A floating table is damped by magnets that pass over a fixed copper plate. This part lies under the copper and gives the magnets' field a path back, so that it crosses the copper squarely.

Datum: the centre of a shallow pocket in the carriage below.

- Pocket: 50.4 x 32.4 mm, corner radius 3.5, depth 1.5.
- M3 threads in the pocket's floor at ±20 mm along and ±11 across. Their screws also hold the copper, which is 2.5 mm thick.
- Four magnets, 10 x 30 x 4 mm, with alternating poles, stand side by side at 10.5 mm pitch along the pocket. Their lower faces are 5.5 mm above its floor, and they move ±4 mm along it.
- At least 0.4 mm of air must remain between copper and magnets.
- The carriage sees 8 g. Dry room. One a year.

Only a magnetically soft material will carry the field, so this is plain DC01 steel, zinc plated against rust.

Its size follows the magnets' sweep. The row is 3 x 10.5 + 10 = 41.5 mm long and moves 4 mm each way, which covers 49.5 mm. A 50 x 32 mm plate stays under all four magnets throughout, so the damping does not fade toward the ends of travel. It drops into the pocket with 0.2 mm to spare each side.

More thickness would carry more field, but the height is shared: 5.5 mm less 2.5 of copper leaves 3.0 for steel and air. At 2.5 mm thick it leaves a gap of 0.5.

It is a flat laser-cut blank with 3.5 mm corners and four 3.4 mm holes. The heads sit in the copper above, so the holes stay plain.

CAD program (CadQuery, mm):

```python
"""Damper yoke. Draws the magnets' flux through the vane."""

import cadquery as cq

SIDES = (1, -1)
CLEARANCE = {2: 2.4, 2.5: 2.7, 3: 3.4, 4: 4.5, 5: 5.5, 6: 6.6}


def corners(x, y):
    return [(i * x, j * y) for i in SIDES for j in SIDES]


VANE, VANE_R, VANE_SCREWS = (50, 32, 2.5), 3.5, corners(20, 11)
YOKE_T = 2.5

result = (
    cq.Workplane("XY")
    .box(*VANE[:2], YOKE_T, centered=(True, True, False))
    .edges("|Z")
    .fillet(VANE_R)
    .faces(">Z")
    .workplane(origin=(0, 0, YOKE_T))
    .pushPoints(VANE_SCREWS)
    .hole(CLEARANCE[3])
)
```
